- Leads peroxide fog straight up from a basin's hood to a funnel in the robot's head; condensate must run back down the same way.
- Datum: top rim of the hood's outlet, a stub 50 mm outside.
- The funnel's inlet, also 50 mm outside, faces down 531 mm above the datum on the same axis.
- On the way it passes a grommet of 50 mm bore 245 mm up, a 52 mm hole in the roof 390 mm up, and a 54 mm hole in the head's floor 472 mm up.
- For cleaning, the hood must lift 100 mm once the soft sleeve between it and this part is off; the funnel stays in place.
- Hose for 50 mm pipe joins both ends.
- Flow: at most 38 m³/h, almost without pressure.
- One per robot, 150 a year.

Dilute peroxide wets this piece for hours at a time, so I choose polypropylene, which stands it and is sold as pipe. An outside diameter of 50 mm matches both neighbours, so ordinary hose and clips join them, and the pipe seals in the grommet.

The length follows from cleaning. From stub to funnel is 531 mm, but the hood has to rise 100 mm. The pipe is therefore 431 mm long: it butts against the funnel and stops 100 mm short of the stub, and the removable sleeve bridges that gap.

A 2 mm wall leaves a 46 mm bore. At the fan's full 38 m³/h the fog rises at 6.4 m/s at most. The pipe is straight and plumb with no ledge inside, so droplets that settle on the wall run back to the basin. Two square saw cuts make it.

CAD program (CadQuery, mm):

```python
"""Mist riser. Its foot lies on z = 0, 100 mm above the rim of the hood's stub; z points up."""

import cadquery as cq

WALL = 3  # the basin's flange, which lies on the shelf
SHELF_Z = 670
SHELF_T = 5
HOOD_DEPTH = 100
GASKET_T = 2
BASIN_TOP = SHELF_Z + SHELF_T + WALL
HOOD_TOP = BASIN_TOP + GASKET_T + HOOD_DEPTH
RISER_D = 50
RISER_WALL = 2
STUB_UP = 25
HOOD_LIFT = 100
SPREADER_Z = 1336

STUB_Z1 = HOOD_TOP + STUB_UP
RISER_Z0, RISER_Z1 = STUB_Z1 + HOOD_LIFT, SPREADER_Z
bore = RISER_D - 2 * RISER_WALL
length = RISER_Z1 - RISER_Z0

result = cq.Workplane("XY").circle(RISER_D / 2).circle(bore / 2).extrude(length)
```
